A robot arm turns on this part, which stands on a travelling carriage. Millimetres; heights from the carriage.
- Reducer: spigot 380, flange 440, seated at 320. Its sixteen M12 threads, on a 412 circle, open downward.
- Carriage: eight M24 threads in pairs 72 apart, 322 out at 52°, 128°, 232° and 308°. Dowels of 20 at radius 330, 52° and 232°.
- Crash pin: 32 across, 45 deep, at radius 297 and 0°, standing on a face at 380. It is struck with up to 157 kN, 24 above that face.
- On the +y side: four M32 cable plugs 54 apart at 210, and an M12 drain cock at 130.
- A cable plate hangs inside on two M8 screws at x ±100, y 200.
- An 8 mm gauge pin enters at -y, height 335.
- The arm tips it with 12 kNm and turns above 385.
- 200 a year.

A hollow drum carries tipping and twist with little iron, and cables need its inside. At 200 a year I sand-cast it in ductile iron over one core that is open at the foot, then mill foot, top and reducer seat.

The reducer sits in a well 60 mm below the top. Its seat is a 30 mm web, spot-faced beneath for the M12 heads. Drum walls are about 12 mm, with six 14 mm ribs between web and roof.

The bolts stand on nearly the drum's own radius, so four hollows are scooped out of the drum. They are open to the top, and a spanner reaches every M24.

The crash pin has a boss that runs down to the foot and bulges out of the drum. A blow of 157 kN at 297 mm twists the base with 47 kNm. Shared by eight bolts 324 mm out, that is 18 kN each, which their clamping holds by friction.

The model, in FreeCAD:

```python
"""Base."""

import math
import FreeCAD as App
import Part
from FreeCAD import Vector

GAUGE = (8, 8)  # every reamed hole that takes a pin of the zeroing gauges: diameter, depth


def spaced(count, first=0):
    return [first + 360 * k / count for k in range(count)]


REDUCER_1_D, REDUCER_1_PILOT = 440, 380
REDUCER_1_CASE_PCD, REDUCER_1_CASE_ANGLES = 412, spaced(16, 11.25)
PILOT_L = 12  # machined length of a reducer's or gearbox's pilot bore
SPOT = {12: 20, 16: 28}  # spot faces under the reducers' screws
SPOT_DEPTH, LEAD_IN = 2, 1
STOCK = 4
DRAFT = 1.5
FIXTURE_D = 9  # holes by which a casting is screwed to the machine's table
BASE_FOOT_R, BASE_FOOT_T, DRUM_R, DRUM_TOP, WELL_R, BASE_DECK = 355, 30, 320, 380, 230, 320
SCALLOPS, SCALLOP_AT, SCALLOP_R = (52, 128, 232, 308), 372, 92
BASE_BOLT = (322, 36)
BASE_DOWEL = 330
BASE_WEB = 30
PLUG_X, PLUG_Z, PLUG_PAD, PLUG_PAD_W = (27, -27, 81, -81), 210, 332, 230  # power for axes 1 and 2, power for axes 3 to 6, signal, process
DRAIN_Z = 130
FOOT_LUG, FOOT_LUG_ANGLE = (70, 60, 85), 256
STOP_R = 297
STOP_PIN = 32
STOP_SOCKET = 45
STOP_BOSS_R = 46
SPACER = (20, 10)
WAIST_POST = (100, 200)
PITCH = {3: 0.5, 4: 0.7, 5: 0.8, 6: 1, 8: 1.25, 10: 1.5, 12: 1.75, 14: 1.5, 16: 2, 20: 2.5, 24: 3, 32: 1.5}
TAP_DRILL = {3: 2.5, 4: 3.3, 5: 4.2, 6: 5, 8: 6.8, 10: 8.5, 12: 10.2, 14: 12.5, 16: 14, 20: 17.5, 24: 21, 32: 30.5}
CLEARANCE = {3: 3.4, 4: 4.5, 5: 5.5, 6: 6.6, 8: 9, 10: 11, 12: 13.5, 16: 17.5, 20: 22, 24: 26}
EASE = 0.15  # added to the diameter of the reducer's pilot bore
X_AXIS, Y_AXIS, Z_AXIS = Vector(1, 0, 0), Vector(0, 1, 0), Vector(0, 0, 1)


def pos(x, y=0, z=0):
    return App.Placement(Vector(x, y, z), App.Rotation())


def rot(axis, angle):
    return App.Placement(Vector(0, 0, 0), App.Rotation(axis, angle))


HERE = App.Placement()
TO_Y = rot(X_AXIS, -90)
FROM_Y = rot(X_AXIS, 90)
DOWN = rot(X_AXIS, 180)


def ring(place, pcd, angles):
    return [place * pos(pcd / 2 * math.cos(math.radians(a)), pcd / 2 * math.sin(math.radians(a))) for a in angles]


def grid(place, xs, ys):
    return [place * pos(x, y) for x in xs for y in ys]


def both(size):
    return (-size / 2, size / 2)


def sunk(places, depth):
    return [p * pos(0, 0, -depth) for p in places]


def outline(points):
    """A closed wire through (x, y) points; a third number rounds that corner."""
    corners = [Vector(p[0], p[1], 0) for p in points]
    bends = []
    for i, p in enumerate(points):
        corner = corners[i]
        if len(p) == 3:
            radius = p[2]
            back = (corners[i - 1] - corner).normalize()
            ahead = (corners[(i + 1) % len(corners)] - corner).normalize()
            half = back.getAngle(ahead) / 2
            length = radius / math.tan(half)
            middle = corner + (back + ahead).normalize() * (radius / math.sin(half) - radius)
            bends.append((corner + back * length, middle, corner + ahead * length))
        else:
            bends.append((corner,))
    edges = []
    for last, bend in zip(bends[-1:] + bends[:-1], bends):
        edges.append(Part.LineSegment(last[-1], bend[0]).toShape())
        if len(bend) == 3:
            edges.append(Part.Arc(*bend).toShape())
    return Part.Wire(edges)


def pad(w, h, r):
    return outline([(-w / 2, -h / 2, r), (w / 2, -h / 2, r), (w / 2, h / 2, r), (-w / 2, h / 2, r)])


def spin(profile, place=HERE):
    """Revolves an (r, z) profile about the z axis of place."""
    solid = Part.Face(outline(profile)).revolve(Vector(0, 0, 0), Y_AXIS, 360)
    return solid.transformed((place * FROM_Y).toMatrix())


def prism(size, z0, z1, place=HERE, taper=DRAFT):
    """Extrudes a pad (width, height, corner radius) from z0 to z1 of place, narrowing toward z1."""
    w, h, r = size
    inset = abs(z1 - z0) * math.tan(math.radians(taper))
    wide = pad(w, h, r).translated(Vector(0, 0, z0))
    narrow = pad(w - 2 * inset, h - 2 * inset, r - inset).translated(Vector(0, 0, z1))
    return Part.makeLoft([wide, narrow], True, True).transformed(place.toMatrix())


def disc(d, z0, z1, place=HERE):
    return Part.makeCylinder(d / 2, abs(z1 - z0), Vector(0, 0, min(z0, z1))).transformed(place.toMatrix())


def drill(places, d, depth, kind="through", tap=0, tap_depth=0):
    """Holes down -z of each place. kind: through, blind (to the drill's point), flat or reamed."""
    point = 0.3 * d if kind in ("blind", "reamed") else 0
    thread = [(d / 2, -tap_depth), (tap / 2, -tap_depth), (tap / 2, 0)] if 0 < tap_depth < depth else []
    radius = tap / 2 if tap_depth == depth else d / 2
    cutter = spin([(0, 0), (0, -depth), (radius, point - depth), *(thread or [(radius, 0)])])
    return [cutter.transformed(p.toMatrix()) for p in places]


def tapped(places, size, depth, through=False, pitches=3):
    """Threads, drawn at their major diameter; blind ones are drilled so many pitches deeper."""
    run_out = 0 if through else pitches * PITCH[size] + 0.3 * TAP_DRILL[size]
    return drill(places, TAP_DRILL[size], depth + run_out, "through" if through else "blind", size, depth)


def cleared(places, size, depth):
    """Clearance holes under screw heads that bear at places."""
    return drill(places, CLEARANCE[size], depth)


def spot_faced(places, d, above):
    return drill(sunk(places, -above), d, above, "flat")


def lead_in(d, place=HERE):
    """Chamfers the mouth of a bore that runs down from z = 0 of place."""
    return spin([(d / 2 - 0.5, 0), (d / 2 - 0.5, -LEAD_IN - 0.5), (d / 2 + LEAD_IN, 0)], place)


def gauged(*places):
    return drill(list(places), GAUGE[0], GAUGE[1] + 0.3 * GAUGE[0] + 1, "reamed")


BASE_BOLTS = [rot(Z_AXIS, a) * pos(BASE_BOLT[0], y, BASE_FOOT_T) for a in SCALLOPS for y in both(2 * BASE_BOLT[1])]
BASE_DOWELS = ring(HERE, 2 * BASE_DOWEL, SCALLOPS[::2])
*PLUG_AT, DRAIN_AT = [pos(x, PLUG_PAD, -STOCK) * rot(X_AXIS, DRAFT) * pos(0, 0, z + STOCK) * TO_Y * rot(Z_AXIS, 90) for x, z in (*((x, PLUG_Z) for x in PLUG_X), (0, DRAIN_Z))]
STOP_1_AT = pos(STOP_R, 0, DRUM_TOP)
REDUCER_1_AT = pos(0, 0, BASE_DECK)
CASE_1_SCREWS = ring(REDUCER_1_AT * pos(0, 0, SPOT_DEPTH - BASE_WEB) * DOWN, REDUCER_1_CASE_PCD, REDUCER_1_CASE_ANGLES)
BASE_FIXTURE = ring(REDUCER_1_AT * pos(0, 0, -BASE_WEB) * DOWN, REDUCER_1_CASE_PCD, spaced(8, 22.5))
WAIST_POSTS = grid(REDUCER_1_AT * pos(0, WAIST_POST[1], SPOT_DEPTH - BASE_WEB) * DOWN, both(2 * WAIST_POST[0]), [0])
GAUGE_1 = pos(0, -DRUM_R, 335) * FROM_Y


def base_outside():
    top = DRUM_TOP + STOCK
    outside = spin([(0, -STOCK), (BASE_FOOT_R + 1, -STOCK), (BASE_FOOT_R, BASE_FOOT_T, 5), (DRUM_R + 6, BASE_FOOT_T, 6), (DRUM_R - 1, top, 9), (WELL_R + 2, top), (WELL_R, BASE_DECK + STOCK, 3), (0, BASE_DECK + STOCK)])
    outside = outside.cut([
        spin([(0, BASE_FOOT_T), (SCALLOP_R, BASE_FOOT_T, 6), (SCALLOP_R + 8, top + 1), (0, top + 1)], at)
        for at in ring(HERE, 2 * SCALLOP_AT, SCALLOPS)
    ])
    plug_pad = prism((PLUG_PAD_W, 60, 12), -STOCK, PLUG_Z + 40, pos(0, PLUG_PAD - 30)) if False else prism((PLUG_PAD_W, 60, 12), -STOCK, PLUG_Z + 40, pos(0, PLUG_PAD - 30))
    foot_lug = prism((FOOT_LUG[1], FOOT_LUG[0], 6), -STOCK, FOOT_LUG[2], rot(Z_AXIS, FOOT_LUG_ANGLE) * pos(BASE_FOOT_R + 5 - FOOT_LUG[1] / 2, 0))
    stop_boss = spin([(0, 0), (STOP_BOSS_R + 9, 0), (STOP_BOSS_R, top + 1), (0, top + 1)], pos(STOP_R, 0) * rot(Z_AXIS, 180))
    for boss in (plug_pad, foot_lug, stop_boss):
        outside = outside.fuse(boss).removeSplitter()
    return outside


def base_core():
    bore, under, roof = REDUCER_1_PILOT / 2, BASE_DECK - BASE_WEB, DRUM_TOP - 18
    core = spin([(0, -70), (DRUM_R - 10, -70), (DRUM_R - 6, -STOCK), (DRUM_R - 14, roof, 10), (WELL_R + 14, roof, 8), (WELL_R + 12, under, 8), (bore + 3, under), (bore + 2, BASE_DECK - PILOT_L),
                 (bore - STOCK, BASE_DECK - PILOT_L), (bore - STOCK, BASE_DECK + STOCK), (bore - 2 * STOCK, DRUM_TOP + 30), (0, DRUM_TOP + 30)])
    core = core.cut([
        spin([(0, -71), (SCALLOP_R + 15, -71), (SCALLOP_R + 11, -STOCK), (SCALLOP_R + 20, DRUM_TOP), (0, DRUM_TOP)], at)
        for at in ring(HERE, 2 * SCALLOP_AT, SCALLOPS)
    ])
    ribs = [prism((100, 14, 3), roof + 2, under + 8, rot(Z_AXIS, angle) * pos(275, 0)) for angle in (22, 90, 158, 202, 270, 338)]
    core = core.cut(ribs)
    core = core.cut(prism((2 * STOP_BOSS_R + 14, 2 * STOP_BOSS_R, 30), roof + 2, DRUM_TOP - STOP_SOCKET - 16, pos(STOP_R + 14, 0), taper=3))
    return core.removeSplitter()


part = base_outside().cut(base_core())
part = part.cut(disc(3 * DRUM_R, 0, -20))
part = part.cut(disc(3 * DRUM_R, DRUM_TOP, DRUM_TOP + 20))
part = part.cut(disc(REDUCER_1_D + 8, 0, 2 * STOCK, REDUCER_1_AT))
part = part.cut(disc(REDUCER_1_PILOT + EASE, -BASE_WEB, 0, REDUCER_1_AT))
part = part.removeSplitter()
part = part.cut(cleared(BASE_BOLTS, 24, BASE_FOOT_T))
part = part.cut(drill(sunk(BASE_DOWELS, -BASE_FOOT_T), 20, BASE_FOOT_T, "reamed through"))
part = part.cut(lead_in(REDUCER_1_PILOT + EASE, REDUCER_1_AT))
# clearance holes for screws whose heads lie on a cored wall, with spot faces
part = part.cut(spot_faced(CASE_1_SCREWS, SPOT[12], SPOT_DEPTH + 0.5))
part = part.cut(cleared(CASE_1_SCREWS, 12, BASE_WEB - SPOT_DEPTH))
part = part.cut(drill(BASE_FIXTURE, FIXTURE_D, BASE_WEB))
part = part.cut(spot_faced(WAIST_POSTS, SPACER[0] + 2, SPOT_DEPTH + 0.5))
part = part.cut(tapped(WAIST_POSTS, 8, 16))
part = part.cut(drill([STOP_1_AT], STOP_PIN, STOP_SOCKET + 1, "flat"))
part = part.cut(tapped(PLUG_AT, 32, 42, through=True))
part = part.cut(tapped([DRAIN_AT], 12, 22, through=True))
part = part.cut(gauged(GAUGE_1))

result = part.removeSplitter()
Part.show(result)
```
